In both terminals of a miniature circuit breaker, this clamp presses a copper wire of 0.75 to 35 mm² (up to about 8 mm thick), or a 5 x 1.5 mm comb pin, against the rear of a fixed copper plate 7.4 mm wide and 1.21 mm thick. An M5 x 0.8 screw turns in place with its tip on the plate's front face, and from that point the clamp slides 8 mm forward between guides 12.5 mm apart, with walls 12.3 mm in front, 11.5 mm behind and 4.2 mm to either side along the wire. It must hold 3.5 N m at -25 to 55 °C, 400,000 a year, and keep wires from slipping in behind it through the 8.2 mm entry hole; a channel 7 mm wide, 5 to 10.3 mm outward of the screw's axis, runs back to 17 mm behind the plate's front face.

The torque sets the load: 3.5 / (0.2 × 0.005) = 3.5 kN. A closed box of 1.9 mm DC01 strip, 8 mm wide, carries it. Open, it leaves 8.3 x 8.2 mm for the 35 mm² wire; closed, its floor comes within 0.2 mm of the plate, so a 0.75 mm² wire is still gripped.

One wall would give the M5 thread only 1.9 / 0.8 = 2.4 turns. Both ends of the strip therefore overlap at the front and are tapped together: 3.85 mm, nearly five turns. The screw through both also keeps the box from opening.

A tail 6.2 mm wide rises from the floor's edge and bends to the rear. It follows the floor forward and covers most of the entry hole behind it.

The strip is notched in a progressive die, closed on a multi-slide, tapped, case hardened and zinc plated. At full torque the load, spread over a floor held at both sides, bends it with about 3500 × 8.3 / 12 = 2420 N mm. On 8 × 1.9² / 6 = 4.8 mm³ that makes 500 MPa at the skin and some 340 MPa under a case 0.3 mm deep. A thin wire in the middle of the floor bends it half as much again, with 3500 × 8.3 / 8 = 3630 N mm: 750 MPa at the skin and some 520 MPa under the case. Soft DC01 yields at 280 MPa at most, so the core yields and leans on the case, which I accept. I estimate collapse near 6 kN, still to be tested, on a thin wire too.

The model, in OpenSCAD:

```openscad
// Cage. Box clamp to IEC 60999, opening to 8.3 x 8.2; the M5 thread runs through both lapped ends.
// Drawn fully open. X runs to the rear along the screw's axis, Z outward along the wire.
// The origin is the middle of the plate's thickness, 0.605 behind its front face.

$fn = 96;
eps = 0.01;

PLAY = 0.1;
THICK = 1.21;
CAGE_W = 8;
CAGE_T = 1.9;
MOUTH = 8.2;
SCREW_D = 5;
SCREW_L = 13.5;
CAGE_FLOOR = THICK / 2 + MOUTH + CAGE_T / 2;
CAGE_SIDE = (MOUTH + PLAY + CAGE_T) / 2;
CAGE = [[-1.75, 3.3], [-1.75, -CAGE_SIDE], [CAGE_FLOOR, -CAGE_SIDE], [CAGE_FLOOR, CAGE_SIDE], [-3.7, CAGE_SIDE], [-3.7, -5]];
GUARD = [[CAGE_FLOOR, CAGE_W / 2 - eps], [CAGE_FLOOR, 6.2], [16.1, 6.2]];  // the cage's tail shuts the mouth behind it
GUARD_W = 6.2;
INSIDE = 1;

function unit(v) = v / norm(v);
function left(v) = [-v[1], v[0]];

// The arc round corner p between headings a and b, shifted d to the left.
function bend(p, a, b, radius, d) =
    let (
        turn = atan2(cross(a, b), a * b),
        centre = p + (b - a) * radius / abs(cross(a, b)),
        start = atan2(a[1], a[0]),
        steps = ceil($fn / 4)
    )
    [for (k = [0:steps])
        let (h = start + turn * k / steps)
        centre + (d - sign(turn) * radius) * [-sin(h), cos(h)]];

// The rounded polyline, shifted d to the left.
function side(points, radius, d) =
    let (n = len(points) - 1)
    concat(
        [points[0] + d * left(unit(points[1] - points[0]))],
        [for (i = [1:n - 1])
            each bend(points[i], unit(points[i] - points[i - 1]), unit(points[i + 1] - points[i]), radius, d)],
        [points[n] + d * left(unit(points[n] - points[n - 1]))]
    );

function reversed(list) = [for (i = [len(list) - 1:-1:0]) list[i]];

// A bent strip seen on its edge; radius is that of its middle line.
module strip_edge(points, thickness, radius) {
    polygon(concat(
        side(points, radius, -thickness / 2),
        reversed(side(points, radius, thickness / 2))
    ));
}

module strip(points, thickness, width, inside) {
    linear_extrude(height = width, center = true)
        strip_edge(points, thickness, inside + thickness / 2);
}

difference() {
    union() {
        strip(CAGE, CAGE_T, CAGE_W, INSIDE);
        rotate([90, 0, 0]) strip(GUARD, CAGE_T, GUARD_W, INSIDE);
    }
    rotate([0, 90, 0]) cylinder(h = SCREW_L, d = SCREW_D, center = true);
}
```
